Oil returning from a valve block has to reach the filter beside it on the same tank lid. Design the line between them; one per machine, 40 machines a year.

Both ends are cutting ring fittings for 22 mm tube, at the same height. Set the origin at the tube stop in the block's fitting, with X pointing straight out of it. The filter's tube stop lies at X = 145, Y = 223, and its fitting faces back toward the block, so that the two axes cross at X = 85, Y = 0. Each fitting covers the first 23 mm of tube and needs it straight and round.

The flow is 85 l/min for most of the time and reaches 124 l/min for some seconds. Only the filter's back pressure acts in the line. The line sits inside a ventilated housing with damp air, and is undone when the filter or block is changed.

The two fittings face each other at an angle, in one plane, and their axes meet. One bend of 75 degrees therefore joins them. A rigid tube needs less room here than a hose with its two ends.

I use precision steel tube, 22 × 2, in S235. The centre-line radius is 55 mm, two and a half diameters. The bend uses up 42 mm of each leg, so the short one keeps 43 mm straight: 23 in the fitting and 20 free beyond its nut.

The 18 mm bore carries 85 l/min at 5.6 m/s and the peak at 8.1 m/s. That is fast for a return line. With only 0.3 m of tube I accept the loss, and the back pressure should be measured on the first machine.

The tube is zinc plated against the damp, which leaves clean ends for the cutting rings.

The model, in build123d:

```python
"""Return pipe, drawn from the middle of the valve block's underside.

The tube stop in the block's fitting, the brief's origin, lies at (-79, -9.5, 85); the brief's X and Y point to -X and -Y here.
"""

from build123d import *

def face_at(point, normal):
    return Plane(origin=point, z_dir=normal)


DECK_Z = 1570
DECK_T = 30
HOUSING_Z = DECK_Z + DECK_T
BLOCK_ANGLE = 210  # where the valves stand
GASKET_GAP = 1.6
LID_T = 20
LID_Z = HOUSING_Z + GASKET_GAP
LID_TOP = LID_Z + LID_T
UNIT_Z = LID_TOP + GASKET_GAP  # bell housing and filter stand on gaskets
BLOCK_R = 240
BLOCK_L = 130
RETURN_Z = 85
BLOCK_PAD = 0.4
BLOCK_Z = LID_TOP - BLOCK_PAD
BLOCK = Rot(0, 0, BLOCK_ANGLE - 90) * Pos(0, BLOCK_R, BLOCK_Z)
VALVE_T = (-23.8, -9.5)
FILTER_ANGLE = 315
FILTER_R = 238
FILTER_TURN = -30
FILTER = Rot(0, 0, FILTER_ANGLE) * Pos(FILTER_R, 0, UNIT_Z) * Rot(0, 0, FILTER_TURN)
FILTER_PORT, RETURN_PORT = face_at((12, -54, BLOCK_Z + RETURN_Z - UNIT_Z), (0, -1, 0)), face_at((-BLOCK_L / 2, VALVE_T[1], RETURN_Z), (-1, 0, 0))
RETURN_D, RETURN_WALL, RETURN_BEND_R, TUBE_STOP = 22, 2, 55, 14
RETURN_AXES = [Axis(port.origin + port.z_dir * TUBE_STOP, port.z_dir) for port in (RETURN_PORT, Plane(BLOCK.inverse() * FILTER * FILTER_PORT.location))]
RETURN_PIPE = [RETURN_AXES[0].position, RETURN_AXES[0].intersect(RETURN_AXES[1]), RETURN_AXES[1].position]
points = RETURN_PIPE
d = RETURN_D
wall = RETURN_WALL
radius = RETURN_BEND_R

with BuildPart() as pipe:
    with BuildLine() as path:
        FilletPolyline(*points, radius=radius)
    with BuildSketch(face_at(points[0], points[1] - points[0])):
        Circle(d / 2)
        Circle(d / 2 - wall, mode=Mode.SUBTRACT)
    sweep(path=path.line)

result = pipe.part
```
